An idler wheel returns the chain that moves a toy gantry's carriage. It needs an axle that pupils push in from the front, and that cannot work its way out at the back.

Measured along the axle from the front face of the first bearing:
- Two bearing blocks from 0 to 7.8 and from 8 to 15.8 mm, with plain 4.9 mm holes. At the front there is a counterbore, 6.2 mm across and 0.8 mm deep.
- The wheel's hub from 16 to 23.8 mm, with a cross-shaped bore for the system's 4.8 mm axle, 4.66 mm across, arms 1.76 mm wide.
- Chain pull on the wheel: up to 21 N, at its middle.
- Speed up to 250 rpm, without grease, in ABS blocks.
- 5,000 a year.

Acetal runs dry on ABS and is tough enough for a thin shaft, so the axle is moulded in it.

The cross section makes the axle turn with the wheel, without a key. It measures 4.7 mm over the arms, which leaves 0.2 mm in the bearing holes, and its 1.8 mm arms press into the wheel's bore. At 23.8 mm the shaft ends flush with the hub.

A round head, 6.0 mm across and 0.9 mm thick, sinks into the counterbore and stands only 0.2 mm out of the block. It stops the axle toward the back, and the wheel's tight bore stops it toward the front, so no separate collar is needed.

The wheel's middle is 8 mm beyond that of the nearer block: 21 x 8 = 168 N mm on a section modulus of 6.7 mm³ gives 25 MPa. The axle turns under the pull, so this stress reverses at every turn; acetal bears about 30 MPa of that for a million turns, which is 67 hours at 250 rpm. The axle holds, but with little to spare. The free end of the cross is chamfered by 0.5 mm, so that it finds the holes.

The part in CadQuery (millimetres):

```python
"""Stop axle 3."""

import cadquery as cq

PITCH = 8.0
PLAY = 0.2  # an element is this much shorter than its studs
SEAT_D = 6.2
AXLE_D, AXLE_ARM = 4.7, 1.8  # the 4.8 cross axle, less its running clearance
RUNNING = 0.2


def span(studs):
    return studs * PITCH - PLAY


def cross(arm, across, length):
    return cq.Workplane("XY").box(across, arm, length).union(cq.Workplane("XY").box(arm, across, length))


COLLAR_D = SEAT_D - RUNNING


def stop_axle(length):
    """Centred; the head, at +z, sinks into a counterbore."""
    end = span(length) / 2
    body = (
        cq.Workplane("XY", origin=(0, 0, -end))
        .circle(AXLE_D / 2)
        .extrude(2 * end)
        .faces("<Z")
        .edges()
        .chamfer(0.5)
        .intersect(cross(AXLE_ARM, 2 * AXLE_D, 2 * end))
    )
    head = cq.Workplane("XY", origin=(0, 0, end - 0.7)).circle(COLLAR_D / 2).extrude(0.9)
    return body.union(head)


result = stop_axle(3)
```
